- Carries the stator of an 11 kW spindle motor and takes its heat, about 2 kW, into inhibited water-glycol. Yearly need: 300.
- z runs rearwards from the front end; angles anticlockwise from the rear, 90° on top.
- Housing: 98 bore, relieved to 99.2 at its holes and its rear mouth so that O-rings pass them uncut, shoulder at z 0 with an 88 opening, next part at z 156. The jacket goes in from the rear.
- Stator stack: 88.1 outside, z 28 to 118, shrunk in from the rear. Its winding reaches z 6 and z 140 and is 81 across.
- Water holes in the housing, 5 mm: in at z 23, 292°; out at z 123, 248°. Supply 3 bar, test 6 bar. No water may reach the winding.
- An M8 set screw in the housing at 90°, z 148, takes the 3.5 Nm reaction.
- An M4 countersunk earth stud with washer and nut sits at 0°, z 148.

Aluminium 6061-T6 conducts heat well and turns easily from tube. The water runs in a single groove, ten turns at 10 mm pitch, 6 wide and 2.9 deep, so little of it can take a short cut past a hot spot. At 4 L/min it moves at 3.8 m/s and, with 30% glycol, warms by 2,000/(0.069 x 3,700) = 8 K. The wall over the stator is 2 mm.

Ring galleries 10 wide at z 23 and 123 meet the housing's holes at any angle. Outside them, grooves 94.9 across squeeze 2 mm O-rings to 1.55.

The outside is 97.84. The shrunk stator swells it by about 0.08, and the rest is sliding play. At the front the bore narrows to 85, a shoulder for the stack that still clears the winding. The set screw enters a seat 8.2 across and 2.4 deep. A flat in the bore gives the earth stud's washer and nut a level seat.

CAD program (FreeCAD, mm):

```python
"""Cooling jacket."""

import FreeCAD as App
import Part
from FreeCAD import Vector

LOCK_Z = 230
JACKET_Z = 82
STACK_Z = 110
CARRIER_Z = 238
JACKET_PLAY = 0.16
COUNTERSINK = 9.8
STUD_SEAT = 44.3
STATOR_D = 88
JACKET_D, CHANNEL_AT, CHANNEL_W, CHANNEL_ROOT, CHANNEL_LEAD, CHANNEL_TURNS, GALLERY_W = 98, 23, 6, 92, 10, 10, 10
JACKET_GAP = 1  # behind the jacket: room to grow, and the way out for spent oil
JACKET_L = CARRIER_Z - JACKET_GAP - JACKET_Z
GALLERIES = CHANNEL_AT, CHANNEL_AT + CHANNEL_TURNS * CHANNEL_LEAD


def face(points):
    """A flat face from the corners (radius, z) of a half section."""
    corners = [Vector(r, 0, z) for r, z in points]
    return Part.Face(Part.makePolygon(corners + corners[:1]))


# grooves: middle, root diameter and width
JACKET_SEALS = [(z, JACKET_D - 3.1, 2.7) for z in (GALLERIES[0] - 12, GALLERIES[1] + 12)]
JACKET_GALLERIES = [(z, CHANNEL_ROOT - 0.2, GALLERY_W) for z in GALLERIES]
STUD_FLAT, STUD_FLAT_L = (18, 8), 12.5  # a flat in the bore, for its washer and lug

# half section, up the outside and down the bore
outer = (JACKET_D - JACKET_PLAY) / 2
bore = STATOR_D / 2
step = STACK_Z - JACKET_Z
points = [(outer - 1, 0), (outer, 1)]
for z, root, width in sorted(JACKET_SEALS + JACKET_GALLERIES):
    low, high = z - width / 2, z + width / 2
    points += [(outer, low), (root / 2, low), (root / 2, high), (outer, high)]
points += [(outer, JACKET_L - 1), (outer - 1, JACKET_L)]
points += [(bore + 2, JACKET_L), (bore, JACKET_L - 2), (bore, step)]
points += [(85 / 2, step), (85 / 2, 0.5), (85 / 2 + 0.5, 0)]
jacket = face(points).revolve(Vector(0, 0, 0), Vector(0, 0, 1), 360)

# cooling channel, turn by turn
depth = (JACKET_D - CHANNEL_ROOT) / 2 + 1
r1, r2, half = CHANNEL_ROOT / 2, CHANNEL_ROOT / 2 + depth, CHANNEL_W / 2
profile = face([(r1, -half), (r2, -half), (r2, half), (r1, half)]).OuterWire
helix = Part.Wire(Part.makeHelix(CHANNEL_LEAD, CHANNEL_LEAD, JACKET_D / 2).Edges)
one_turn = helix.makePipeShell([profile], True, True)
for k in range(CHANNEL_TURNS):
    jacket = jacket.cut(one_turn.translated(Vector(0, 0, CHANNEL_AT + k * CHANNEL_LEAD)))

# flat for the earth stud
r = STUD_FLAT[1] / 2
x = STUD_SEAT - r
y = STUD_FLAT[0] / 2 - r
slot = Part.Wire([
    Part.LineSegment(Vector(x + r, -y, JACKET_L), Vector(x + r, y, JACKET_L)).toShape(),
    Part.Arc(Vector(x + r, y, JACKET_L), Vector(x, y + r, JACKET_L), Vector(x - r, y, JACKET_L)).toShape(),
    Part.LineSegment(Vector(x - r, y, JACKET_L), Vector(x - r, -y, JACKET_L)).toShape(),
    Part.Arc(Vector(x - r, -y, JACKET_L), Vector(x, -y - r, JACKET_L), Vector(x + r, -y, JACKET_L)).toShape(),
])
jacket = jacket.cut(Part.Face(slot).extrude(Vector(0, 0, -STUD_FLAT_L)))

# seat of the jacket screw
mouth = Vector(0, JACKET_D / 2, LOCK_Z - JACKET_Z)
jacket = jacket.cut(Part.makeCylinder(8.2 / 2, 2.5, mouth, Vector(0, -1, 0)))

# earth stud of the stator
mouth = Vector(JACKET_D / 2, 0, LOCK_Z - JACKET_Z)
jacket = jacket.cut(Part.makeCylinder(4.2 / 2, 6, mouth, Vector(-1, 0, 0)))
jacket = jacket.cut(Part.makeCone(COUNTERSINK / 2, 0, COUNTERSINK / 2, mouth, Vector(-1, 0, 0)))

result = jacket
Part.show(result)
```
